A robot's forearm tube, 75 mm outside, needs an end that carries the wrist. Measured from the end face of the wrist's coupling ring, the tube ends 3 mm away; it is bored 71 mm for 20.5 mm, then 70 mm, and has two 3 mm cross holes, 8 mm from its end at 0° and 12 mm at 180°. The ring is bored 68 mm H7, 8.5 mm deep and 74.6 mm outside, with eight radial M3 screws 4.2 mm from its face, the first at 22.5°, and a slot at 0°, 4.6 mm deep from its face, for a 3 mm dowel. A cover ring laps 1.2 mm over the seam, also at 74.6 mm. Wires with plugs pass through the middle. The joint carries 30 N m in bending or twist, and 4,000 are needed a year.

The spigot has to be smaller than the tube's bore, so this is a plug that goes into the tube and is bonded there. It is turned from 6061 tube, since every main surface is round.

The seat is 70.9 mm across and 20 mm long, which leaves 0.05 mm a side for adhesive. At 30 N m of twist the bond sees 30,000 / (2π x 35.45² x 20) = 0.19 MPa. Two cross pins back it up, and their unequal distances let the end fit one way only.

A 3 mm collar stops on the tube and widens from 75 to 77 mm, with a step down to 74.6 mm for the cover ring. The spigot is 67.98 mm across, so the screws have little play to close, and 8.1 mm long, so it stops short of the ring's floor. Its 57 mm bore leaves 5.5 mm of wall for the M3 threads. Behind it the bore opens in a cone to 64.9 mm.

The model, in CadQuery:

```python
"""Forearm end."""

import cadquery as cq

LEAD_IN = 0.5
SPIGOT_PLAY = 0.02  # off a coupling's spigot: about g6, in an H7 ring
BOND = 0.05  # play of a bonded seat
CLOSE = 0.02  # off a dowel's hole, so that the dowel presses in
COUPLING_D, COUPLING_SPIGOT, COUPLING_WIDTH = 77, 68, 8.5
COUPLING_SCREWS, COUPLING_SCREW_Z, COUPLING_THREAD = 8, 4.2, 3
RUNNING_GAP = 0.4
CLOCK_D = 3
CLOCK_L = 8
CLOCK_Z = 2.8
LAP_ROOM = 1.4
RING_STEP = 1.2
FORE_D = 75
FORE_END_COLLAR, FORE_END_SEAT, FORE_END_D, FORE_END_BORE = 3, 20, 71, 57
FORE_PINS = ((0, 8), (180, 12))  # angle and distance from the tube's end: they fit one way only


def radial_hole(radius, z, turn, d, depth):
    """A hole's tool, from radius in towards the z axis."""
    tool = cq.Workplane("YZ", origin=(radius, 0, z)).circle(d / 2).extrude(-depth)
    return tool.rotate((0, 0, 0), (0, 0, 1), turn)


def spigot_holes(body):
    depth = (COUPLING_SPIGOT - FORE_END_BORE) / 2 + 1
    for k in range(COUPLING_SCREWS):
        turn = 360 * (k + 0.5) / COUPLING_SCREWS
        body = body.cut(radial_hole(COUPLING_SPIGOT / 2 + 0.1, COUPLING_SCREW_Z, turn, COUPLING_THREAD, depth))
    return body.cut(radial_hole(COUPLING_SPIGOT / 2, CLOCK_Z, 0, CLOCK_D - CLOSE, depth))


def forearm_pins(body, end, radius):
    """Dowels through the bonded seat; end: the height of the tube's end."""
    for turn, back in FORE_PINS:
        body = body.cut(radial_hole(radius, end - back, turn, CLOCK_D - CLOSE, CLOCK_L))
    return body


def forearm_end_section():
    seat, spigot, tip = (FORE_END_D - 2 * BOND) / 2, (COUPLING_SPIGOT - SPIGOT_PLAY) / 2, COUPLING_WIDTH - RUNNING_GAP
    low = -FORE_END_COLLAR - FORE_END_SEAT
    ring_radius = COUPLING_D / 2 - RING_STEP
    return [(seat - 3, low), (seat, low), (seat, -FORE_END_COLLAR), (FORE_D / 2, -FORE_END_COLLAR), (COUPLING_D / 2, -2), (COUPLING_D / 2, -LAP_ROOM),
            (ring_radius, -LAP_ROOM), (ring_radius, 0), (spigot, 0),
            (spigot, tip), (FORE_END_BORE / 2, tip), (FORE_END_BORE / 2, -FORE_END_COLLAR), (seat - 3, -FORE_END_COLLAR - 4)]


end = (
    cq.Workplane("XZ")
    .polyline(forearm_end_section())
    .close()
    .revolve(360, (0, 0, 0), (0, 1, 0))
)
end = end.faces(">Z").edges().chamfer(LEAD_IN)
end = end.faces("<Z").edges(cq.selectors.RadiusNthSelector(-1)).chamfer(LEAD_IN)
end = spigot_holes(end)
end = forearm_pins(end, -FORE_END_COLLAR, FORE_END_D / 2)

result = end
```
